A quick-change nozzle holder is locked by three balls, and this part pushes them in or lets them go. Fingers or a changing station draw it back. Positions run forward from the plane of the ball centres, with the part in its locked place.

- Balls: 2.5 mm, centres 3.9 mm from the axis when locked and 4.25 when free. The nozzle's groove may vary enough to shift them 0.12 mm either way.
- Slides on a 9.94 mm nose; a 12.2 mm shoulder at -6.8 must stop it after 3 mm of rearward travel.
- Spring: 14.4 mm outside, pushes forward at -3.8 with 6.8 N, rising to 8.2.
- A wire ring on the nose, 10.8 mm outside, centred at 2.2, must keep it on when no nozzle is fitted.
- Room: a 16 mm flange ends at -13.5; a nozzle collar starts at 7.
- Frequent changes, two shifts a day.
- 3,000 a year.

The bore does the work. From the rear it has a 14.8 mm cup for the spring, whose floor also meets the stop shoulder; a 10 mm land that slides on the nose; a 10° cone; a 30° ramp; and an 11.6 mm relief.

The shallow cone turns 6.8 N of spring into about 25 N on the balls at a friction of 0.1. It opens from 10 to 10.5 mm, so it still grips when the groove shifts the balls by 0.12 mm. Drawn back, the ramp and relief give the balls room to leave the groove within the first 1.5 mm of the 3 mm travel. With no nozzle in place, the ramp comes to rest on the wire ring.

Balls rolling on the same cone would dent soft steel, so it is C45, turned, hardened to 50 HRC, then ground on land and cone. The outside is a plain 16 mm cylinder, 9.7 mm long, level with the flange behind it.

The part in OpenSCAD (millimetres):

```openscad
// Sleeve. z = 0 is its rear end, 6.7 behind the plane of the ball centres, and z runs forward.
// SLEEVE_AT and BALL_AT are both measured from the head's mounting face; only their difference counts here.

$fn = 96;

BREAK = 0.2;
LEAD_IN = 0.3;
SLEEVE_AT = 15.8;
SLEEVE_D = 16;
SLEEVE_L = 9.7;
LAND_D = 10;
SLEEVE_RELIEF_D = 11.6;
SLEEVE_CUP_D = 14.8;
SLEEVE_CUP_L = 2.9;
SLEEVE_CUP_R = 0.4;
BALL_D = 2.5;
BALL_AT = 22.5;
BALL_R = 3.9;
WEDGE_ANGLE = 10;  // the cone takes up a groove that lies 0.17 off its place either way
WEDGE_D = 10.5;
RAMP_ANGLE = 30;
WEDGE_Z = BALL_AT - SLEEVE_AT - (BALL_R + BALL_D / 2 / cos(WEDGE_ANGLE) - LAND_D / 2) / tan(WEDGE_ANGLE);
RAMP_Z = WEDGE_Z + (WEDGE_D - LAND_D) / 2 / tan(WEDGE_ANGLE);
SLEEVE_RELIEF_Z = RAMP_Z + (SLEEVE_RELIEF_D - WEDGE_D) / 2 / tan(RAMP_ANGLE);

// The half section of the sleeve, as (radius, z).
module half_section() {
    polygon(concat(
        // outside, with broken rims
        [
            [SLEEVE_D / 2 - BREAK, 0],
            [SLEEVE_D / 2, BREAK],
            [SLEEVE_D / 2, SLEEVE_L - BREAK],
            [SLEEVE_D / 2 - BREAK, SLEEVE_L]
        ],
        // relief, ramp, wedge and land, from the front to the rear
        [
            [SLEEVE_RELIEF_D / 2, SLEEVE_L],
            [SLEEVE_RELIEF_D / 2, SLEEVE_RELIEF_Z],
            [WEDGE_D / 2, RAMP_Z],
            [LAND_D / 2, WEDGE_Z],
            [LAND_D / 2, SLEEVE_CUP_L + LEAD_IN],
            [LAND_D / 2 + LEAD_IN, SLEEVE_CUP_L]
        ],
        // cup, with a rounded corner at its floor
        [
            for (i = [0 : 16])
                let (a = 90 - i * 90 / 16)
                [
                    SLEEVE_CUP_D / 2 - SLEEVE_CUP_R + SLEEVE_CUP_R * cos(a),
                    SLEEVE_CUP_L - SLEEVE_CUP_R + SLEEVE_CUP_R * sin(a)
                ]
        ],
        [[SLEEVE_CUP_D / 2, 0]]
    ));
}

rotate_extrude()
    half_section();
```
